This hand lever shuts the basket of a fruit press by drawing a wire loop tight, and it must stay shut under load. Take its pivot, a 5 mm pin 26 mm long, as datum. The pin runs through a fixed eye 11 mm across and 20 mm long, on a hoop 28 mm wide whose outer face, of 185 mm radius, is 5.5 mm away. The loop is 6 mm wire, 25 mm between bar centres, with 25 mm straight between corners. Its far bar is caught 15 mm beyond the pin, 1.3 mm further in toward the basket, and needs 5 mm of slack to come free. Bolt ends stand 8 mm off the hoop at 23 and 68 mm from the pin, with 10 mm nuts. The loop pulls 4.1 kN; the hand gives 100 N. We make 3,000 a year.

A channel straddles the eye, nuts and bolt ends, so I fold one from 2 mm S355, 25 mm wide outside to match the loop's straight bar. It is laser-cut, folded, and drilled 5.2 mm for the pin.

The loop's seats are 6.4 mm wide, 10.5 mm from the pin. Lifting the lever 105 degrees lets the loop's far bar back out by about 7 mm, more than the 5 mm it needs. Shut, its pull runs 1.8 mm to the hoop's side of the pin and holds the lever down, with a toe 40 mm from the pin resting on the hoop. The seats open through slots that slant away from the pull; their mouths are closed to 5 mm once the wire is in.

The tail is 80 mm from the pin and cut away for a finger. At 100 N it puts 7.1 N m through a 6 mm neck in each flange beside the seat: about 296 MPa against 355. A 5 mm neck would yield.

CAD program (OpenSCAD, mm):

```openscad
// Lever.

$fn = 96;

SHEET = 2;
CAGE_R = 180;
SLAT_LAND = 8;
BAND_T = 5;
BAND_IN = norm([CAGE_R, SLAT_LAND / 2]);
BAND_OUT = BAND_IN + BAND_T;
LEVER_L = 80;
LEVER_W = 25;
LEVER_BACK = 13.5;
LEVER_NOSE = 5.2;
LEVER_WEB = 7;
LEVER_TIP = 10;
LEVER_ARCH = [-1, 20];
LEVER_TURN = 12;  // degrees
LEVER_BEND = 1.5 * SHEET;
LEVER_NECK = LEVER_BACK - SHEET - LEVER_BEND;  // the flange widens from the nose to the bend, to carry the hand's moment past the loop's slot
THROW = 10.5;  // pin to loop: shut, the loop pulls 1.8 mm past dead centre
PIN_HOLE = 5.2;
PIVOT_EYE_D = 11;
PIVOT_R = BAND_OUT + PIVOT_EYE_D / 2;
LOOP_HOLE = 6.4;
SLOT_TURN = 25;
SLOT_MOUTH = 5;  // the loop goes into two slots that slant away from its pull, and their mouths are staked
eps = 0.01;

// The lever's flange: round at the pin, slotted for the loop, with a toe that stops on the band, and cut away for a finger at the tail.
module lever_side(mouth) {
    toe = [BAND_OUT - PIVOT_R * cos(LEVER_TURN), PIVOT_R * sin(LEVER_TURN)];
    r = SHEET / 2;
    slope = atan2(LEVER_WEB, LEVER_NECK - LEVER_NOSE);
    steps = 24;
    // inner fillet where the neck meets the web
    neck = [for (i = [0:steps])
        let (a = 90 + slope * (1 - i / steps))
        [LEVER_NECK + r * tan(slope / 2) + r * cos(a), LEVER_WEB - r + r * sin(a)]];

    difference() {
        union() {
            polygon(concat(
                [[LEVER_NOSE, 0]],
                neck,
                [[LEVER_BACK, LEVER_WEB], [LEVER_BACK, LEVER_L], [LEVER_BACK - LEVER_TIP, LEVER_L],
                 toe, LEVER_ARCH, [-LEVER_NOSE, 0]]
            ));
            circle(LEVER_NOSE);
        }
        translate([0, THROW]) {
            circle(d = LOOP_HOLE);
            rotate(-SLOT_TURN)
                translate([-THROW, -mouth / 2])
                    square([THROW, mouth]);
        }
    }
}

// Section across the lever, rounded at the two corners of its back.
module bend_section(back, width, r) {
    hull() {
        for (s = [-1, 1])
            translate([back - r, s * (width / 2 - r)])
                circle(r);
        translate([back - LEVER_W, -width / 2])
            square([LEVER_W - r, width]);
    }
}

module channel() {
    rotate([90, 0, 0])
        linear_extrude(2 * (LEVER_L + eps), center = true)
            difference() {
                bend_section(LEVER_BACK, LEVER_W, LEVER_BEND + SHEET);
                bend_section(LEVER_BACK - SHEET, LEVER_W - 2 * SHEET, LEVER_BEND);
            }
}

module lever() {
    difference() {
        intersection() {
            channel();
            linear_extrude(2 * LEVER_W, center = true)
                lever_side(SLOT_MOUTH);
        }
        cylinder(d = PIN_HOLE, h = 2 * LEVER_W, center = true);
    }
}

lever();
```
